Electronic branch breakers in our load center clip onto a neutral edge as they plug in. This part is that edge for the left column of twelve, and may have to return 100 A. Its mid-plane lies 55.3 mm left of the panel's centre line. The right column has its mirror image. Measure y from the box's lower end and z from the wall.

- Breakers: rows from y = 107.3 to 386.7, seat at z = 27.5. Their clips take a 2.5 mm edge just below the seat.
- Base: a slot 2.7 mm wide with its floor at z = 12. Ribs beside it rise to z = 18.5, the inner one from y = 98, the outer one only from y = 131. At y = 98 to 100 a fixed roof at z = 18.7 holds the lower end. At y = 270 to 276 a sprung catch closes over the part from z = 23.7 to 26.7.
- Copper bracket: 14 mm wide, against the outer face, joined by an M4 screw at y = 407, z = 25. The screw is driven from outside, with no access behind.

The part is swung in from the front by hand. Yearly need: 100,000.

The breakers' clips set the thickness at 2.5 mm, so a flat blank standing on edge does the whole job without a bend. It is stamped from aluminium 6101-T6 and tinned for the contacts.

The top edge runs at z = 27, 0.5 mm below the seat, past all twelve rows. A 3 mm toe at the lower end slips under the base's roof, and the rail then swings down into the catch. A notch 7.5 mm wide and 3.5 mm deep lets the catch hold it below the seat. On the full-height edge the catch would stand in the breakers' way.

The notch leaves 11.5 x 2.5 = 28.8 mm². If all 100 A came from below it, that would be 3.5 A/mm².

At the upper end the rail rises to z = 33. The 5.4 mm hole for a clinch nut is centred at z = 25 and would break out of an edge at z = 27. The fixed nut lets the screw go in from one side. Four round keys stand 1.2 mm out of the outer face. The 9.5 mm one at y = 122 reaches down to z = 15.6, where only the outer side has no rib. A right rail's key would land on the inner rib, so the two rails cannot be swapped. The 3 mm keys at y = 265.5 and 280.5 pass 0.3 mm above the outer rib; the one at y = 105 has no rib under it.

CAD program (FreeCAD, mm):

```python
"""Left rail. x = 0 is its own mid-plane, and the outer face looks toward -x; y and z are the panel's."""

import math

import FreeCAD as App
import Part
from FreeCAD import Vector

LEFT = -1
DEPTH = 98
WALL = 2.5
DECK = 14.5
UNDER = DECK - WALL
SEAT = DECK + 13  # where the branch breakers stand
CLINCH_HOLE = 5.4
RAIL = 2.5
RAIL_SPAN = (101, 414)
RAIL_TOP = SEAT - 0.5
RAIL_HEAD = 33
RAIL_CATCH, RAIL_NOTCH, RAIL_TOE = 273, (7.5, 23.5), (98, 18.5)
RAIL_KEY, RAIL_KEY_Z, RAIL_KEYS = 1.2, 20.3, [(105, 3), (122, 9.5), (265.5, 3), (280.5, 3)]
FOOT_Y = 407
FOOT_WIDE = 14
FOOT_SCREW = 25


def outline(points, x):
    """A polygon across x; a third number rounds that corner."""
    corners = [Vector(x, p[0], p[1]) for p in points]
    ends, arcs = [], []
    for i, corner in enumerate(corners):
        r = points[i][2] if points[i][2:] else 0
        if not r:
            ends.append((corner, corner))
            arcs.append(None)
            continue
        back = (corners[i - 1] - corner).normalize()
        ahead = (corners[(i + 1) % len(corners)] - corner).normalize()
        half = back.getAngle(ahead) / 2
        reach = r / math.tan(half)
        first, last = corner + back * reach, corner + ahead * reach
        middle = corner + (back + ahead).normalize() * (r / math.sin(half) - r)
        ends.append((first, last))
        arcs.append(Part.Arc(first, middle, last).toShape())
    edges = []
    for i, arc in enumerate(arcs):
        edges.append(Part.LineSegment(ends[i - 1][1], ends[i][0]).toShape())
        if arc:
            edges.append(arc)
    return Part.Face(Part.Wire(edges))


side = LEFT

(start, end), head = RAIL_SPAN, FOOT_Y - FOOT_WIDE / 2
rail = outline([(RAIL_TOE[0], UNDER, 0.5), (end, UNDER, 1), (end, RAIL_HEAD, 1), (head, RAIL_HEAD, 1), (head, RAIL_TOP),
                (start, RAIL_TOP, 1), (start, RAIL_TOE[1]), (*RAIL_TOE, 0.5)], -RAIL / 2).extrude(Vector(RAIL, 0, 0))
notch = Part.makeBox(2 * RAIL, RAIL_NOTCH[0], DEPTH - RAIL_NOTCH[1],
                     Vector(-RAIL, RAIL_CATCH - RAIL_NOTCH[0] / 2, RAIL_NOTCH[1]))
screw = Part.makeCylinder(CLINCH_HOLE / 2, 2 * RAIL, Vector(-RAIL, FOOT_Y, FOOT_SCREW), Vector(1, 0, 0))
rail = rail.cut(notch).cut(screw)
for y, d in RAIL_KEYS:
    key = Part.makeCylinder(d / 2, RAIL / 2 + RAIL_KEY, Vector(0, y, RAIL_KEY_Z), Vector(side, 0, 0))
    pocket = Part.makeCylinder(d / 2, RAIL / 2 + RAIL_KEY, Vector(-side * RAIL, y, RAIL_KEY_Z), Vector(side, 0, 0))
    rail = rail.fuse(key).cut(pocket)

result = rail.removeSplitter()
Part.show(result)
```
